Avionics shelf beside the batteries of a six-rotor drone. Each craft has two, one turned 180° about the body axis, so 400 a year. Dry, inside the shell.

Datum: body axis, x toward this shelf, z = 0 at the shell's seam.

- Stands on four M3 posts at (165, ±44) and (207, ±69), tops at z = 39.
- Carries a 70 g flight controller, 44 x 64 mm, centred at x = 182, on four soft M3 mounts at (167, ±22) and (197, ±22).
- Carries two 20 g modules, 24 x 40 mm, with M3 screws at (187, ±60) and (187, ±88). The second shelf carries modules only.
- Swollen batteries reach x = 150; the shell's inside is at radius 230.
- Leads rise at x = 163, y = ±60 to ±72.
- Repair is through a 364 mm round hatch above.
- Blades excite it at 63 to 130 Hz; its first resonance must lie above 200 Hz.

With barely 120 g to carry, stiffness against the blades decides this part. A flat plate on short posts is enough: 1.5 mm of 7075-T6, laser cut, tumbled and anodised, with no bends. I estimate its first resonance at 380 Hz, to be confirmed by a tap test.

The middle is 47 mm wide, from x = 157 to 204, just more than the controller. That leaves 7 mm to a swollen pack. Beyond y = ±51 the inner edge steps back to x = 172, so the rising leads pass beside the plate. The outer corners are cut to stay about 5 mm inside the shell.

All twelve holes are 3.4 mm, for M3. The outline is symmetrical about y = 0, and the second shelf is the same plate turned round with its middle unused. At 56 x 194 mm it comes out through the hatch.

CAD program (build123d, mm):

```python
"""Deck. x and y count from the body axis; z = 0 is the plate's underside, 39 above the shell's seam. Stiff on its short posts, it should ring at about 380 Hz, well above the blades' 63 to 130. Both decks are alike, and the second one's middle is spare."""

from build123d import *

DECK_OUTLINE, DECK_T, DECK_CORNER = ((157, 51), (172, 51), (172, 97), (201, 97), (213, 74), (213, 64), (204, 52)), 1.5, 3
DECK_POSTS = tuple((x, s * y) for s in (-1, 1) for x, y in ((165, 44), (207, 69)))
CONTROLLER_X = 182
DAMPERS = tuple((x, y) for y in (-22, 22) for x in (-15, 15))
MODULE_X = 187
MODULE_Y = 74
MODULE_SCREW_Y = 14
MODULES = tuple((s * MODULE_X, t * MODULE_Y) for t in (1, -1) for s in (-1, 1))  # two 5 V regulators, the 12 V regulator, the receiver
CLEAR = {3: 3.4, 4: 4.5, 5: 5.5, 6: 6.6}  # clearance holes, ISO 273 medium
DAMPER_PLACES = [(CONTROLLER_X + x, y) for x, y in DAMPERS]
MODULE_SCREWS = [(x, y + s * MODULE_SCREW_Y) for x, y in MODULES for s in (-1, 1)]

with BuildPart() as deck:
    with BuildSketch() as plate:
        Polygon(*((x, -y) for x, y in DECK_OUTLINE), *reversed(DECK_OUTLINE), align=None)
        fillet(plate.vertices(), DECK_CORNER)
        with Locations(*DECK_POSTS, *DAMPER_PLACES, *((x, y) for x, y in MODULE_SCREWS if x > 0)):
            Circle(CLEAR[3] / 2, mode=Mode.SUBTRACT)
    extrude(amount=DECK_T)

result = deck.part
```
